A VTOL drone stands on its drooping wing. This part ends the left wing and carries one of the three feet.

- Datum: the spar's axis on the joint face, 770 mm from the aircraft's centre; x forward, y outboard, z up.
- The wing panel ends at y = 0 in a 13% thick aerofoil, with its leading edge at x = 36 and its trailing edge at x = -84. The joint is permanent.
- A 13 mm carbon tube stands 14 mm out of the panel along (0.17, 0.96, -0.23). It must stay free to slide, as the panel's length changes by up to 2 mm with temperature.
- A rubber pad, 10 mm across and 3 mm thick, has its top at (17, 56, -20), parallel to a floor that is pitched by 2 degrees.
- Foot load: 19 N standing, 53 N in a hard landing.
- Nothing may reach beyond y = 130.
- Rain, sun and rough ground; 100 a year.

The foot load decides the shape: the pad must be the lowest point, and the wing's end must stay off rough ground. So the wing droops as far as the pad and then rises by 24 mm over its last 72 mm. The tip ends at y = 130.

It is sintered in PA12, because a hollow, doubly curved shell at 100 a year doesn't repay a mould. The wall is 1.2 mm, with 2.5 mm ribs at both ends. The inner rib is the glue face. Two slots through it let the powder out, and the joint then covers them.

The carbon tube enters a 13.3 mm bore in a solid boss. The bore ends 3 mm beyond the tube, which takes up the 2 mm of movement. A 12 mm round seat projects through the lower skin and gives the pad a flat face parallel to the floor, which the curved skin couldn't.

CAD program (FreeCAD, mm):

```python
"""Wing tip left."""

import FreeCAD as App
import Part
from FreeCAD import Vector
from math import cos, hypot, pi

Y, Z = Vector(0, 1, 0), Vector(0, 0, 1)
PITCH, STAND_HEIGHT = 2, 131
STAND = App.Placement(Vector(0, 0, STAND_HEIGHT), App.Rotation(Y, PITCH))
FOOT_D, FOOT_H = 10, 3  # landing pads
TIP_FOOT = (50, 826)
RIB = 1.2
PLAY = 0.3
WING_ROWS = [(0, -24, -224, 57), (112, -22, -217, 49), (828, 82, -31, -124), (900, 62, -44, -97)]
WING_BLENDS = (40, 16, 22)
WING_FOIL = (0.13, 0.04, 0.02)  # thickness, camber and trailing edge drop, as shares of the chord
TRAILING_EDGE = 1.0
ROOT_Y, TIP_Y, HALF_SPAN = 238, 770, WING_ROWS[-1][0]  # y of the panel's root, of the tip's joint and of the wing's end
END_RIB, TIP_WINDOWS = 2.5, ((0.42, 0.62, 6), (0.06, 0.2, 5))
SPARS = {"Wing spar": (17, (142, 480)), "Middle spar": (15, (440, 620)), "Outer spar": (13, (580, 783))}  # nesting tubes: diameter, y
SPAR_SHARE = 0.3
SPAR_FLOAT = 3


def slot(a, b, width):
    """A round-ended slot from end to end."""
    r = width / 2
    way = (b - a).normalize()
    side = Y.cross(way) * r
    tip = way * r
    a, b = a + tip, b - tip
    return Part.Face(Part.Wire([
        Part.LineSegment(a + side, b + side).toShape(),
        Part.Arc(b + side, b + tip, b - side).toShape(),
        Part.LineSegment(b - side, a - side).toShape(),
        Part.Arc(a - side, a - tip, a + side).toShape(),
    ]))


def blended(rows, s, blends):
    """The row at s, on straight lines with rounded corners."""
    out = []
    for column in range(1, len(rows[0])):
        value, last = rows[0][column], 0
        for a, b, w in zip(rows, rows[1:], blends):
            slope, d = (b[column] - a[column]) / (b[0] - a[0]), abs(s) - a[0]
            ramp = d if d >= w else (d * d + w * w) / (2 * w) if a[0] == 0 else max(d + w, 0) ** 2 / (4 * w)
            value, last = value + (slope - last) * ramp, slope
        out.append(value)
    return out


def foil_height(u, chord, foil, side, wall=0):
    """A NACA four-digit section at share u: its upper (1), mean (0) or lower (-1) line, or the line a wall inside it."""
    thick, camber, drop = foil
    half = 5 * thick * chord * (0.2969 * u**0.5 - 0.126 * u - 0.3516 * u**2 + 0.2843 * u**3 - 0.1036 * u**4) + TRAILING_EDGE / 2 * u
    mean = chord * (camber * ((0.8 * u - u * u) / 0.16 if u < 0.4 else (0.2 + 0.8 * u - u * u) / 0.36) - drop * u)
    height = mean + side * half
    if wall:
        height -= side * wall * hypot(1, (foil_height(u + 0.001, chord, foil, side) - height) / (0.001 * chord))
    return height


def foil_wire(nose, chord, foil, wall=0):
    def line(shares, side):
        return [nose + Vector(-u * chord, 0, foil_height(u, chord, foil, side, wall)) for u in shares]

    def spline(points):
        curve = Part.BSplineCurve()
        curve.interpolate(Points=points, Parameters=[float(k) for k in range(len(points))])
        return curve.toShape()

    def straight(a, b):
        return Part.LineSegment(a, b).toShape()

    def narrow(wide, end):
        for _ in range(20):
            u = (wide + end) / 2
            wide, end = (u, end) if foil_height(u, chord, foil, 1, wall) - foil_height(u, chord, foil, -1, wall) > 1.2 else (wide, u)
        return wide

    spread = [1 - cos(k * pi / 24) for k in range(13)]
    if not wall:
        points = line(spread[::-1], 1) + line(spread[1:], -1)
        return Part.Wire([spline(points), straight(points[-1], points[0])])
    first, last = max(narrow(0.3, 0), 2 * wall / chord), narrow(0.3, 1)  # the leading edge has twice the wall
    shares = [first + (last - first) * u for u in spread]
    top, bottom = line(shares[::-1], 1), line(shares, -1)
    return Part.Wire([spline(top), straight(top[-1], bottom[0]), spline(bottom), straight(bottom[-1], top[0])])


def wing_point(share, y, side=0):
    lead, trail, z = blended(WING_ROWS, y, WING_BLENDS)
    return Vector(lead - share * (lead - trail), y, z + foil_height(share, lead - trail, WING_FOIL, side))


def wing_body(y0, y1, steps=1, wall=0):
    sections = []
    for k in range(steps + 1):
        y = y0 + (y1 - y0) * k / steps
        lead, trail, z = blended(WING_ROWS, y, WING_BLENDS)
        sections.append(foil_wire(Vector(lead, y, z), lead - trail, WING_FOIL, wall))
    return Part.makeLoft(sections, True, False, False, 8)


SPAR_ENDS = [wing_point(SPAR_SHARE, y) for y in (ROOT_Y, TIP_Y)]
SPAR_WAY = (SPAR_ENDS[1] - SPAR_ENDS[0]).normalize()
SPAR_RUNS = {name: tuple(round((y - ROOT_Y) / SPAR_WAY.y) for y in span) for name, (_, span) in SPARS.items()}  # along it, from the root face


def spar_cylinder(end, d, length):
    """A cylinder on the spar's axis, from end back towards the root."""
    return Part.makeCylinder(d / 2, length, SPAR_ENDS[0] + SPAR_WAY * end, SPAR_WAY * -1)


def rib_window(y, window, depth):
    """A slot along the mean line; window is (from share, to share, height)."""
    a, b = (wing_point(share, y) - Y * (depth / 2) for share in window[:2])
    return slot(a, b, window[2]).extrude(Y * depth)


def foot_seat(x, y):
    """The place, in the aircraft's frame, of the top of a landing pad that stands on the floor."""
    return STAND.inverse() * App.Placement(Vector(x, y, FOOT_H), App.Rotation())


def make_wing_tip_left():
    spar_d, spar_end = SPARS["Outer spar"][0], SPAR_RUNS["Outer spar"][1] + SPAR_FLOAT

    room = wing_body(TIP_Y, HALF_SPAN, 13, RIB)
    room = room.common(Part.makeBox(200, HALF_SPAN - TIP_Y - 2 * END_RIB, 100, Vector(-100, TIP_Y + END_RIB, -150)))
    room = room.cut(spar_cylinder(spar_end + 1.5, spar_d + 3.5, 25))

    seat = foot_seat(*TIP_FOOT)
    foot = Part.makeCylinder((FOOT_D + 2) / 2, 5, seat.Base, seat.Rotation.multVec(Z))
    tip = wing_body(TIP_Y, HALF_SPAN, 13).fuse(foot)
    tip = tip.cut(room)
    tip = tip.cut(spar_cylinder(spar_end, spar_d + PLAY, 25))
    for window in TIP_WINDOWS:
        tip = tip.cut(rib_window(TIP_Y, window, 4 * END_RIB))
    return tip.removeSplitter().translated(SPAR_ENDS[1] * -1)


result = make_wing_tip_left()
Part.show(result)
```
